- Closes the housing of a pluggable optical module; must come off for rework.
- Datum: x from nose face, y from mid-plane, z from 2.9 mm below the opposite, heat sink face.
- Base: seam z 10.1, x 0–65.3, width 18.35. Outside |y| 8.3 its hooks slope from x 62.7, z 10.7 to x 63.6, z 9.7. M1.4 threads at x 5.1, y ±7.5. Open pockets start at x 12.2, |y| 7.1–8.7.
- Outer face z 11.4 behind x 20, labelled; the nose may reach z 14.
- Plug opening up to z 10.7.
- Board top z 9.15, from x 43.5; a soft pad below pushes it up with 6 N.
- Seal strips 0.6 × 0.65 at y ±6.7, x 11.5–42.5, squeezed to 0.5.
- Latch ears: y ±8.1, top z 10.7, front x 36.8; stop them after 2 mm, 15 N each.
- Keep the springs down: return springs in the pockets, x 12.2–19.7, top z 7.8; backing springs at y ±4, x 19–23.6, top z 7.9.
- Cage flaps pull at x 39.2, 45 N a side, shared with the base.
- 50,000 a year.

Zinc die casting with nickel suits a thin lid that has this many small features and no machining. The ceiling is 0.8 mm thick, 0.65 mm under the label. A spine adds 0.5 mm between the seal strips, because the squeezed strips push the lid outward; the grooves left beside it squeeze the strips to 0.5 mm.

Wedge toes go under the base's hooks. Ribs 1.1 mm wide drop into the pockets at x 12.2, and their ramped fronts draw the cover rearward under the hooks as it swings down. Two screws then close the nose, with their heads sunk in notches.

A rim reaches down to z 9.15 and holds the board. Three small crush ribs on each side touch the base where no seal strip fits.

The ears run in tracks whose front ends at x 34.8 stop the latch after 2 mm. A tooth on each side forms the upper latch shoulder at x 39.2. Its edge slopes so that a lifted flap rides over it.

The model, in CadQuery:

```python
"""Cover."""

from math import radians, tan
import cadquery as cq

WIDTH, HEIGHT = 18.35, 8.5  # QSFP module, SFF-8661
SIDE = WIDTH / 2
SINK_Z = 2.9  # the face under the host's heat sink
LABEL_Z = SINK_Z + HEIGHT
NOSE_TOP = LABEL_Z + 1.6
SEAM = 10.1
BROW_X = 17.3
NOSE_END = 20
REAR = 65.3
TIP = 73
STOP_X = TIP - 4.2  # QSFP stop face
SHOULDER_X = STOP_X - 29.6  # QSFP latch shoulders
LEAD_OUT = [(SHOULDER_X, SIDE - 0.3), (SHOULDER_X + 0.5, SIDE), (SHOULDER_X, SIDE)]  # a flap lifted this far rides over the shoulder
GUARD_X, GUARD_Y, GUARD_T = 71, 6.9, 0.65  # the cover's lip over the card
HOOK_X, HOOK_Z, HOOK_RUN, HOOK_RISE, TOE_X, TOE_Z = 62.7, 10.7, 0.9, 1, 61.4, 9.2
TOOTH_X, TOOTH_END = 44.2, 45.6
EDGE_R, PLAY, DRAFT = 0.2, 0.1, 1
LEAN = tan(radians(DRAFT))
WALL, BAY_Y, BAY_R, BAY_DRAFT = 0.8, 6.4, 0.4, 1.5
CEILING = LABEL_Z - WALL
BAY_X, LEDGE_Y, INNER_Y, TRACK_GAP = 43.2, 7.5, 8.3, 0.2  # board bay; the rear walls stand clear of the tracks
SPINE_X, SPINE_END, SPINE_Y, RIM_X = 20.1, 46, 6.2, 43.8  # the cover is stiffened against the pad and gaskets
WEB_X, WEB_END, WEB_Y, WEB_T, WEB_H = 20.7, 35.8, 5, 1, 2  # the webs also keep the backing springs down
CRUSH_XS, CRUSH_R, CRUSH = (48.5, 53.5, 58.5), 0.3, 0.03  # ribs on the rim close the seam beside the board
DOWEL_H = 0.8
DOWEL_PLAY = 0.02
SCREW_X = 5.1
SCREW_Y = 7.5
SCREW_Z = 11.9
NOTCH_W = 3.1
CLEARANCE_D = 1.6
LABEL_X = 23
LABEL_END = 60.7
LABEL_Y = 6
LABEL_R = 0.7
LABEL_SINK = 0.15
GASKET_W = 0.6
GASKET_X = 11.5
STRIP = 0.4
STROKE = 2
ARM_Z = 7.1
TONGUE_H = 2.8
EAR_TOP = 10.7
TRACK_W = STRIP + 2 * PLAY
HOLLOW = 0.9
GROOVE_Y = SIDE - STRIP - PLAY
TRACK_Y = GROOVE_Y - HOLLOW
NOTCH_Z = ARM_Z - TONGUE_H / 2 - PLAY
TOOTH_Z = 2 * ARM_Z - NOTCH_Z
EAR_X = 36.8
EAR_END = SHOULDER_X - 0.2
LUG_X = 19.7
SPRING_L = 7.5
SPRING_Y = 7.85
SPRING_X = LUG_X - SPRING_L
POCKET_H = 1.8
RIB_W = 1.1
PORT_Z, MOUTH_H, MOUTH_Y, MOUTH_L, THROAT_Y, FLARE = 6.7, 8, 6.55, 4.1, 6.3, 0.4  # the mouth takes the plug's sleeve, 12.4 x 7.7
PORT_FLOOR = PORT_Z - MOUTH_H / 2
COLLAR_END = 11.6
CARD_T = 1
CARD_Z = LABEL_Z - 2.25 - CARD_T


def patch(x0, x1, y0, y1, z, r=0, corners=None):
    """A rectangle by its edges, at height z, with all or the selected corners rounded."""
    plan = cq.Sketch().rect(x1 - x0, y1 - y0)
    if r:
        plan = plan.vertices(corners).fillet(r)
    return cq.Workplane("XY", origin=((x0 + x1) / 2, (y0 + y1) / 2, z)).placeSketch(plan)


def mouth():
    """The room for the plug's sleeve, with its lead-in."""
    top = PORT_FLOOR + MOUTH_H
    lead_in = (
        cq.Workplane("XY", origin=(0, 0, top))
        .polyline([(FLARE - 2, -MOUTH_Y - 2), (FLARE, -MOUTH_Y), (FLARE, MOUTH_Y), (FLARE - 2, MOUTH_Y + 2)])
        .close()
        .extrude(-1)
    )
    return patch(-1, MOUTH_L, -MOUTH_Y, MOUTH_Y, top, BAY_R).extrude(-1).union(lead_in)


cover = (
    cq.Workplane("XZ")
    .polyline([(0, SEAM), (REAR, SEAM), (REAR, LABEL_Z), (NOSE_END, LABEL_Z), (BROW_X, NOSE_TOP), (0, NOSE_TOP)])
    .close()
    .extrude(SIDE, both=True)
)
cover = cover.edges().filter(lambda e: abs(e.Center().y) > INNER_Y and e.BoundingBox().zmin > CEILING).fillet(EDGE_R)

# rim that laps inside the base and holds the board
cover = cover.union(patch(RIM_X, REAR, PLAY - INNER_Y, INNER_Y - PLAY, SEAM).extrude(CARD_Z + CARD_T - SEAM))
cover = cover.union(patch(REAR, GUARD_X, -GUARD_Y, GUARD_Y, LABEL_Z).extrude(-GUARD_T))

cover = cover.cut(mouth())
cover = cover.cut(patch(0, COLLAR_END + 1, -THROAT_Y, THROAT_Y, PORT_FLOOR + MOUTH_H, BAY_R).extrude(-1))

# the bay narrows towards the ceiling
bay_h = 2
grow = bay_h * LEAN
gasket_y = BAY_Y + GASKET_W + 0.15 + grow
ledge_y = LEDGE_Y + grow
cover = cover.cut(
    patch(GASKET_X - 1 - grow, BAY_X + 1 + grow, -gasket_y, gasket_y, CEILING - bay_h, BAY_R + grow)
    .extrude(bay_h, taper=DRAFT)
)
cover = cover.cut(
    patch(BAY_X - grow, REAR - WALL + grow, -ledge_y, ledge_y, CEILING - bay_h, BAY_R + grow, ">X")
    .extrude(bay_h, taper=DRAFT)
)

# the spine leaves a groove for each gasket
cover = cover.union(patch(SPINE_X, SPINE_END, -SPINE_Y, SPINE_Y, CEILING, BAY_R).extrude(SEAM - CEILING, taper=DRAFT))
cover = cover.cut(patch(REAR - 2, TIP, 0.5 - LEDGE_Y, LEDGE_Y - 0.5, CARD_Z + CARD_T + TRACK_GAP).extrude(-1))
cover = cover.cut(
    patch(LABEL_X - 0.1, LABEL_END + 0.1, -LABEL_Y - 0.1, LABEL_Y + 0.1, LABEL_Z, LABEL_R + 0.1).extrude(-LABEL_SINK)
)

# room for the base's hook
hook_room = patch(HOOK_X - PLAY, TIP, INNER_Y - PLAY, WIDTH, TOE_Z).extrude(HEIGHT)
screw_notch = (
    cq.Workplane("XY", origin=(SCREW_X, SIDE, SCREW_Z))
    .slot2D(2 * (SIDE - SCREW_Y) + NOTCH_W, NOTCH_W, 90)
    .extrude(2, taper=-DRAFT)
)
cover = cover.cut(hook_room.union(screw_notch).mirror("XZ", union=True))
cover = cover.cut(
    cq.Workplane("XY", origin=(0, 0, SCREW_Z))
    .pushPoints([(SCREW_X, s * SCREW_Y) for s in (1, -1)])
    .circle(CLEARANCE_D / 2)
    .extrude(SEAM - SCREW_Z)
)

# wedge toe under the hook
toe = (
    cq.Workplane("XZ", origin=(0, SIDE, 0))
    .polyline([
        (TOE_X + PLAY, TOE_Z + PLAY),
        (HOOK_X + HOOK_RUN - PLAY, TOE_Z + PLAY),
        (HOOK_X + HOOK_RUN - PLAY, HOOK_Z - HOOK_RISE + PLAY),
        (HOOK_X - PLAY, HOOK_Z + PLAY),
        (TOE_X - HOOK_RUN + 2 * PLAY, SEAM),
    ])
    .close()
    .extrude(SIDE - INNER_Y + PLAY)
)
# tooth: the upper latch shoulder
tooth = (
    cq.Workplane("XZ", origin=(0, SIDE, 0))
    .polyline([
        (SHOULDER_X, TOOTH_Z + PLAY),
        (TOOTH_X - PLAY, TOOTH_Z + PLAY),
        (TOOTH_END - 2 * PLAY, SEAM),
        (SHOULDER_X, SEAM),
    ])
    .close()
    .extrude(SIDE - INNER_Y + PLAY)
)
# the tooth passes outside the board
tooth = tooth.cut(patch(SHOULDER_X, TOOTH_END, 0, TRACK_Y + TRACK_W, CARD_Z + CARD_T).extrude(-CARD_T))
# rib over the spring; its front is the dowel, whose ramp draws the cover under the hooks
x, z = SPRING_X - LEAN * (SEAM - DOWEL_H - ARM_Z + POCKET_H / 2) + DOWEL_PLAY, ARM_Z + POCKET_H / 2
rib = (
    cq.Workplane("XZ", origin=(0, SPRING_Y, 0))
    .polyline([(x, SEAM), (x, SEAM - DOWEL_H), (x + HOOK_RUN + 0.2, z), (LUG_X, z), (LUG_X, SEAM)])
    .close()
    .extrude(RIB_W / 2, both=True)
)
crush_ribs = (
    cq.Workplane("XY", origin=(0, 0, SEAM))
    .pushPoints([(x, INNER_Y + CRUSH - CRUSH_R) for x in CRUSH_XS])
    .circle(CRUSH_R)
    .extrude(CARD_Z + CARD_T - SEAM, taper=5)
)
# stiffening web
web = patch(WEB_X, WEB_END, WEB_Y - WEB_T, WEB_Y, SEAM, BAY_R).extrude(-WEB_H, taper=BAY_DRAFT)
for feature in (toe, tooth, rib, crush_ribs, web):
    cover = cover.union(feature).union(feature.mirror("XZ"))

# track of the upper ear; its front end limits the stroke
track = patch(EAR_X - STROKE, EAR_END + HOOK_RUN + PLAY, TRACK_Y, TRACK_Y + TRACK_W, TOOTH_Z).extrude(
    EAR_TOP + PLAY / 2 - TOOTH_Z
)
lead_out = cq.Workplane("XY", origin=(0, 0, TOOTH_Z)).polyline(LEAD_OUT).close().extrude(SEAM - TOOTH_Z)
cover = cover.cut(track.union(lead_out).mirror("XZ", union=True))

cover = cover.edges(
    cq.selectors.BoxSelector(
        (WEB_X - PLAY, -WEB_Y - PLAY, SEAM - PLAY),
        (WEB_END + PLAY, WEB_Y + PLAY, SEAM + PLAY),
    )
).fillet(0.3)

result = cover
```
